The ROV's cameras sit on a pan and tilt head out in front of the bow, below the float. I need the shelf that carries it, one per vehicle, 12 a year.

It hangs from the front face of a 50 mm square aluminium beam, with four 9 mm holes at 30 mm either side of centre and 11 mm above and below mid-height. Nothing may rise above the top of that beam. The pan drive stands on the shelf with its axis 330 mm ahead of the beam's face, and its seat is 95 mm below the beam's mid-height. It has four M5 threads on a 48 mm circle, fore, aft and to each side. A cable plug 19 mm across points down from its middle; the cable runs back along the shelf's underside.

The head weighs about 8 kg in air. Allow three times that for a bump on deck. Two 6 mm ribs will be welded along the sides. Sea water.

The shelf and the face against the beam are at right angles, so one sheet with one bend makes both. It is 100 mm wide, 8 mm thick and 380 mm from end to end, and the flange rises 127 mm and stops 1 mm under the beam's top.

A bump gives 3 × 8 × 9.81 × 0.33 = 78 N m at the bend. The sheet alone has 100 × 8² / 6 = 1,067 mm³, so it sees 73 MPa before the ribs help. Without them it would be strong enough but springy, and the picture would shake; the long straight sides are there for the ribs.

I choose 5052-H32 because it bends at an inside radius of 12 mm without cracking, welds well and stands sea water. It is anodised after welding.

A 26 mm hole passes the 19 mm plug, with four 5.5 mm holes round it. An M4 thread halfway along holds a cable clip.

The part in CadQuery (millimetres):

```python
"""Head bracket.

x = 0 is the beam's front face and x runs aft; z = 0 is the shelf's underside, 103 mm below the beam's mid-height.
DECK_TOP and HEAD_FOOT are heights on the vehicle, of the beam's top and of the pan drive's seat.
"""

import cadquery as cq

CLEAR = {5: 5.5, 8: 9}  # ISO 273
TUBE = 50
DECK_TOP = 520
PAN_X = -330
HEAD_FOOT = 400
HEAD_BOLTS = 60
HEAD_ROWS = 22
ROTATOR_MOUNT = 24
HEAD_T = 8

width = 100
foot = 50 - PAN_X
rise = DECK_TOP - 1 - HEAD_FOOT + HEAD_T
radius = 12
corner = 10
bend = radius + HEAD_T

part = (
    cq.Workplane("XZ")
    .moveTo(-foot, 0)
    .lineTo(-bend, 0)
    .tangentArcPoint((0, bend), relative=False)
    .lineTo(0, rise)
    .lineTo(-HEAD_T, rise)
    .lineTo(-HEAD_T, bend)
    .tangentArcPoint((-bend, HEAD_T), relative=False)
    .lineTo(-foot, HEAD_T)
    .close()
    .extrude(width / 2, both=True)
)
part = part.faces(">Z").edges("|X").fillet(corner)
part = part.faces("<X").edges("|Z").fillet(corner)

# Shelf: clip hole, pan drive's bore and its bolts
part = (
    part.copyWorkplane(cq.Workplane("XY", origin=(0, 0, HEAD_T)))
    .pushPoints([(-190, 10)])
    .hole(4)
    .center(PAN_X, 0)
    .hole(26)
    .polarArray(ROTATOR_MOUNT, 0, 360, 4)
    .hole(CLEAR[5])
)

# Bolts to the beam
part = (
    part.copyWorkplane(cq.Workplane("YZ", origin=(0, 0, DECK_TOP - TUBE / 2 - HEAD_FOOT + HEAD_T)))
    .rarray(HEAD_BOLTS, HEAD_ROWS, 2, 2)
    .hole(CLEAR[8], HEAD_T)
)

result = part
```
